A brass wheel and this pinion form one compound gear in a model-car servo. The pinion is the gear's bearing as well as its output.

- Runs greased on a fixed pin of 1.48 mm, between two thrust faces 4.6 mm apart, with 0.3 mm of end float.
- The brass wheel is pressed on at the lower end. Its web is 1.5 mm thick, and the joint must carry 0.10 N m without slipping.
- Drives a steel wheel of 35 teeth, module 0.4, 20 degrees, profile shift -0.4, on an axis 9 mm away, from 2.2 to 4.4 mm above the lower thrust face. That wheel gives the backlash.
- About 480 rpm at full speed.
- Our shop cannot hone bores under 3 mm.
- 30,000 a year.

Nine millimetres at module 0.4 is 45 teeth in all, so the pinion has ten. Each carries 0.10 / 0.002 = 50 N on 2.15 mm of shared face, about 175 MPa at the root, and meets the wheel more often than any wheel tooth does. It is case-hardened steel, turned and hobbed from bar. A shift of +0.4 nearly removes the undercut and leaves 0.9 mm of metal between root and bore.

The length is 4.6 - 0.3 = 4.3 mm. Over the lowest 1.5 mm the teeth are turned down from 5.12 to 4.4 mm. These shortened teeth press into a matching hole in the brass, so no key is needed, and the full teeth above form a shoulder that stops the wheel. A chamfer leads them in.

The bore is 1.5 mm, drilled before hardening because it cannot be honed afterwards, and needs gauging on first samples.

The model, in FreeCAD:

```python
"""Second pinion."""

from math import acos, cos, pi, radians, sin, tan

import FreeCAD as App
import Part
from FreeCAD import Vector

LEAD_IN = 0.3
PRESSURE_ANGLE = 20
BACKLASH = {0.3: 0.06, 0.4: 0.05}  # by module; comes off wheels only, so this pinion loses nothing
PINION_2 = (0.4, 10, 0.4)
PINION_2_L = 4.3
STUB_2 = 4.4
HAT_WEB = 1.5
BREAK = 0.1  # chamfer on the ends of teeth
PIN_BORE = 1.5


def polar(radius, degrees):
    return Vector(radius * cos(radians(degrees)), radius * sin(radians(degrees)), 0)


def tip_d(gear):
    module, teeth, shift = gear
    return module * (teeth + 2 + 2 * shift)


def root_d(gear):
    module, teeth, shift = gear
    return module * (teeth - 2.5 + 2 * shift)


def thinning(gear):
    """The backlash comes off the wheel of each pair; pinions keep their full teeth."""
    return BACKLASH[gear[0]] if gear[2] < 0 else 0


def half_tooth(gear, radius, tighter):
    """Half the angle that an involute tooth spans at this radius, in degrees."""
    module, teeth, shift = gear
    angle, pitch_r = radians(PRESSURE_ANGLE), module * teeth / 2
    here = acos(min(1, pitch_r * cos(angle) / radius))
    thickness = module * (pi / 2 + 2 * shift * tan(angle)) - thinning(gear) - tighter
    return (thickness / (2 * pitch_r) + tan(angle) - angle - tan(here) + here) * 180 / pi


def toothed(gear, root, tip, tighter=0):
    """Involute teeth between two diameters, the first on +x."""
    module, teeth, _ = gear
    step = 360 / teeth
    foot = max(root / 2, module * teeth / 2 * cos(radians(PRESSURE_ANGLE)))
    flank = [(r, half_tooth(gear, r, tighter)) for r in (foot, (foot + tip / 2) / 2, tip / 2)]
    at_foot, at_tip = flank[0][1], flank[-1][1]
    outline = []
    for middle in (k * step for k in range(teeth)):
        if foot > root / 2:
            outline.append(Part.makeLine(polar(root / 2, middle - at_foot), polar(foot, middle - at_foot)))
        outline.append(Part.Arc(*[polar(r, middle - half) for r, half in flank]).toShape())
        outline.append(Part.Arc(*[polar(tip / 2, middle + a) for a in (-at_tip, 0, at_tip)]).toShape())
        outline.append(Part.Arc(*[polar(r, middle + half) for r, half in reversed(flank)]).toShape())
        if foot > root / 2:
            outline.append(Part.makeLine(polar(foot, middle + at_foot), polar(root / 2, middle + at_foot)))
        outline.append(Part.Arc(*[polar(root / 2, middle + a) for a in (at_foot, step / 2, step - at_foot)]).toShape())
    return Part.Face(Part.Wire(outline))


def teeth_of(gear):
    """What the hob leaves of a blank; the blank's own diameter makes the tips."""
    return toothed(gear, root_d(gear), tip_d(gear) + 0.02)


def half_section(points):
    """Radius and height of a turned piece, ready to revolve about z."""
    return Part.Face(Part.makePolygon([Vector(r, 0, z) for r, z in [*points, points[0]]]))


def pinion_profile(gear, length, stub, stub_length):
    """From the end that is pressed into the wheel, up to the shoulder and over the teeth."""
    tip = tip_d(gear) / 2
    return [(stub / 2 - LEAD_IN / 2, 0), (stub / 2, LEAD_IN), (stub / 2, stub_length), (tip, stub_length), (tip, length - BREAK), (tip - BREAK, length)]


PINION_2_PROFILE = pinion_profile(PINION_2, PINION_2_L, STUB_2, HAT_WEB)


def blank(profile):
    return half_section([(0, 0), *profile, (0, profile[-1][1])])


gear = PINION_2
profile = PINION_2_PROFILE
bore = PIN_BORE

length = profile[-1][1]
part = blank(profile).revolve(Vector(0, 0, 0), Vector(0, 0, 1), 360)
# half a tooth round, so that the seam falls in a gap between teeth
part.rotate(Vector(0, 0, 0), Vector(0, 0, 1), 180 / gear[1])
part = part.common(teeth_of(gear).extrude(Vector(0, 0, length)))
part = part.cut(Part.makeCylinder(bore / 2, length))
part = part.cut(Part.makeCone(bore / 2 + BREAK, bore / 2, BREAK))

result = part
Part.show(result)
```
